This part joins a reducer's turning output to the forearm tube of a robot. Distances are from the output's face, positive toward the tube.

- Output: recess Ø40 × 2, twelve M4 threads on Ø57, hole for a Ø4 pin at radius 28.5. A Ø35 shaft spins inside and stands out 1 mm.
- Fixed behind it: reducer case Ø90 from −1 mm, its twelve M4 screw heads out to Ø109 from −8 mm, housing Ø124 with a bore of Ø116 from −10 mm. Chips must not reach the case.
- Tube: seats at +14 mm, with a pilot Ø94 × 4, a flange Ø128, twelve M5 screws on Ø112 and a hole for a Ø6 pin at radius 56. This part holds both pins by a press fit.
- A cable liner, Ø26.9 with a flange Ø49 × 3, passes through and turns with this part. It has three M3 screws on Ø42.
- Zero marks: a gauge sets the joint by a Ø3 mark in the housing at −15 mm and one in this part at −3.5 mm, a quarter turn anticlockwise from the Ø6 pin as seen from the tube.
- Peak torque 98 N m, peak bending 612 N m.
- Light, as the arm carries it. 300 a year.

Every interface is round and shares one axis, so the collar is turned from 6061 bar, then drilled, tapped and reamed. The recess round its rear pilot is milled.

A web 9 mm thick sits on the output. Bending loads the worst M4 screw with 4 × 612 / (12 × 0.057) = 3.6 kN, so 5 kN of preload keeps the joint closed. At friction of 0.15 the twelve screws then carry 257 N m, against 98.

A pilot of Ø39.96, 1.7 mm long, centres the collar without touching the recess's bottom. Its bore of Ø36.4 goes 2 mm past the seat and clears the spinning shaft by 1 mm at its end. Beyond that the bore narrows to 27 mm for the liner.

On the tube's side a recess of Ø94 × 5 takes the 4 mm pilot. The outside is Ø128, flush with the tube's flange. A skirt reaches back 8.5 mm round the case and leaves a gap of only 1.5 mm to the housing. Chips finer than that would still get through to the case, so the skirt's end has a rebate Ø123 × 2 for a glued felt strip 3 wide and 4 high, which closes the gap with 0.5 mm of squeeze. The strip rubs on the housing's end between Ø117 and Ø123, inside that face's Ø116 to Ø124.

CAD program (FreeCAD, mm):

```python
"""Collar. z = 0 is the skirt's rear end and z runs toward the tube; the output's face is at z = 8.5."""

import math
import FreeCAD as App
import Part
from FreeCAD import Vector

PITCH = {3: 0.5, 4: 0.7, 5: 0.8, 6: 1, 8: 1.25, 10: 1.5, 12: 1.75, 16: 2}
TAP_DRILL = {3: 2.5, 4: 3.3, 5: 4.2, 6: 5, 8: 6.8, 10: 8.5, 12: 10.2}
CLEAR = {3: 3.4, 4: 4.5, 5: 5.5, 6: 6.6, 8: 9, 10: 11, 16: 18}  # ISO 273 medium up to M10
SLIP = 0.04
LEAD_IN = 0.8
DOWEL = 6
DOWEL_L = 16
TIGHT = 0.02
SMALL_DOWEL, SMALL_DOWEL_L, DOWEL_END = 4, 8, 0.4  # at the wrist's reducers; and how far a pin's chamfer goes past the reamed length
MARK_D, MARK_DEPTH, MARK_AT = 3, 1.2, 5  # zero marks, and their distance from a joint's gap
J4_FACE, J4_OUT_CIRCLE, J4_OUT_COUNT, J4_SHAFT = 21, 57, 12, 35
J4_RECESS, J4_RECESS_L, J4_SHAFT_OUT = 40, 2, 1  # in the J4 unit's output face, and how far its shaft stands past that face
J4_SEAT = -125
COLLAR_R, COLLAR_X0, COLLAR_X1 = 64, -137.5, -160
LINER_D = 27
LINER_CIRCLE = 42
TUBE_PILOT = 94
TUBE_PILOT_L = 4
TUBE_REAR_CIRCLE = 112
TUBE_SCREWS = 12
Z = Vector(0, 0, 1)


def tan(degrees):
    return math.tan(math.radians(degrees))


def polar(r, degrees):
    return r * math.cos(math.radians(degrees)), r * math.sin(math.radians(degrees))


def ring(diameter, count, start=0):
    return [polar(diameter / 2, start + 360 * k / count) for k in range(count)]


def on_z(z, spots):
    return [Vector(a, b, z) for a, b in spots]


def turned(profile, at=Vector(0, 0, 0), way=Z):
    """A solid of revolution from (radius, height)."""
    points = [Vector(r, 0, h) for r, h in profile]
    solid = Part.Face(Part.makePolygon(points + points[:1])).revolve(Vector(0, 0, 0), Z, 360)
    solid.Placement = App.Placement(at, App.Rotation(Z, way))
    return solid


def drilled(points, way, d, depth):
    r = d / 2
    return [turned([(0, 0), (r, 0), (r, -depth), (0, -depth)], point, way) for point in points]


def stepped(points, way, r, depth, core, drill_depth):
    """Blind holes whose drill goes deeper than the thread or the reamed length."""
    profile = [(0, 0), (r, 0), (r, -depth), (core, -depth), (core, -drill_depth), (0, -drill_depth - core / tan(59))]
    return [turned(profile, point, way) for point in points]


def tapped(points, way, size, engaged):
    depth = engaged + 2 * PITCH[size]
    return stepped(points, way, size / 2, depth, TAP_DRILL[size] / 2, depth + 2 * PITCH[size])


def doweled(points, way, tight=TIGHT, size=DOWEL, length=DOWEL_L):
    r, depth = (size - tight) / 2, length / 2 - DOWEL_END
    return stepped(points, way, r, depth, r - 0.1, depth + 1.5)


def small_doweled(points, way):
    return doweled(points, way, TIGHT, SMALL_DOWEL, SMALL_DOWEL_L)


def zero_mark(point, way):
    """Each joint has one on both of its links. A gauge with two points drops into the pair at the joint's zero: turret ahead, arm upright, forearm square, hand straight"""
    r, depth = MARK_D / 2, MARK_DEPTH + 0.5
    return turned([(0, 0), (r, 0), (r, -depth), (0, -depth - r / tan(59))], point + way * 0.5, way)


def drum_mark(z, angle, radius):
    return zero_mark(Vector(*polar(radius, angle), z), Vector(*polar(1, angle), 0))


COLLAR_L = COLLAR_X0 - COLLAR_X1  # the collar and the tube have z toward the wrist
COLLAR_SEAT, COLLAR_FLOOR = COLLAR_X0 - (J4_SEAT - J4_FACE), COLLAR_L - TUBE_PILOT_L - 1
TUBE_REAR = ring(TUBE_REAR_CIRCLE, TUBE_SCREWS, 15)
REAR_DOWEL = [(0, TUBE_REAR_CIRCLE / 2)]
LINER_SCREWS = ring(LINER_CIRCLE, 3, 60)
OUTPUT_SPOTS = ring(J4_OUT_CIRCLE, J4_OUT_COUNT, 180 / J4_OUT_COUNT)
COLLAR_HOLES = [
    *drilled(on_z(COLLAR_FLOOR, OUTPUT_SPOTS), Z, CLEAR[4], COLLAR_FLOOR - COLLAR_SEAT),
    *tapped(on_z(COLLAR_L, TUBE_REAR), Z, 5, 8),
    *doweled(on_z(COLLAR_L, REAR_DOWEL), Z),
    *small_doweled(on_z(COLLAR_SEAT, [(J4_OUT_CIRCLE / 2, 0)]), -Z),
    *tapped(on_z(COLLAR_FLOOR, LINER_SCREWS), Z, 3, 5),
]
COLLAR_MARK = drum_mark(MARK_AT, 180, COLLAR_R)
COLLAR_NECK = COLLAR_SEAT + J4_SHAFT_OUT + 1  # clear of the reducer's spinning shaft
COLLAR_FELT_D, COLLAR_FELT_SEAT = 123, 2  # the rebate in the skirt's end, for a felt strip 3 wide and 4 high that closes the gap to the housing
COLLAR_BACK = [(COLLAR_FELT_D / 2, 0), (COLLAR_FELT_D / 2, COLLAR_FELT_SEAT), (58, COLLAR_FELT_SEAT), (57, COLLAR_FELT_SEAT + 1), (57, COLLAR_SEAT)]
PILOT4_R, PILOT4_END, PILOT4_LEAD = (J4_RECESS - SLIP) / 2, COLLAR_SEAT - J4_RECESS_L + 0.3, 0.4
COLLAR_PILOT = [(PILOT4_R, COLLAR_SEAT), (PILOT4_R, PILOT4_END + PILOT4_LEAD), (PILOT4_R - PILOT4_LEAD, PILOT4_END)]
COLLAR_BORE = [(J4_SHAFT / 2 + 0.7, PILOT4_END), (J4_SHAFT / 2 + 0.7, COLLAR_NECK), (LINER_D / 2, COLLAR_NECK)]
COLLAR_FRONT = [(TUBE_PILOT / 2 + LEAD_IN, COLLAR_L), (TUBE_PILOT / 2, COLLAR_L - LEAD_IN), (TUBE_PILOT / 2, COLLAR_FLOOR), (LINER_D / 2 + 1, COLLAR_FLOOR), (LINER_D / 2, COLLAR_FLOOR - 1)]

collar = turned([*COLLAR_BACK, *COLLAR_PILOT, *COLLAR_BORE, *COLLAR_FRONT[::-1], (COLLAR_R - 0.5, COLLAR_L), (COLLAR_R, COLLAR_L - 0.5), (COLLAR_R, 0.5), (COLLAR_R - 0.5, 0)])
collar = collar.cut([*COLLAR_HOLES, COLLAR_MARK])

result = collar.removeSplitter()
Part.show(result)
```
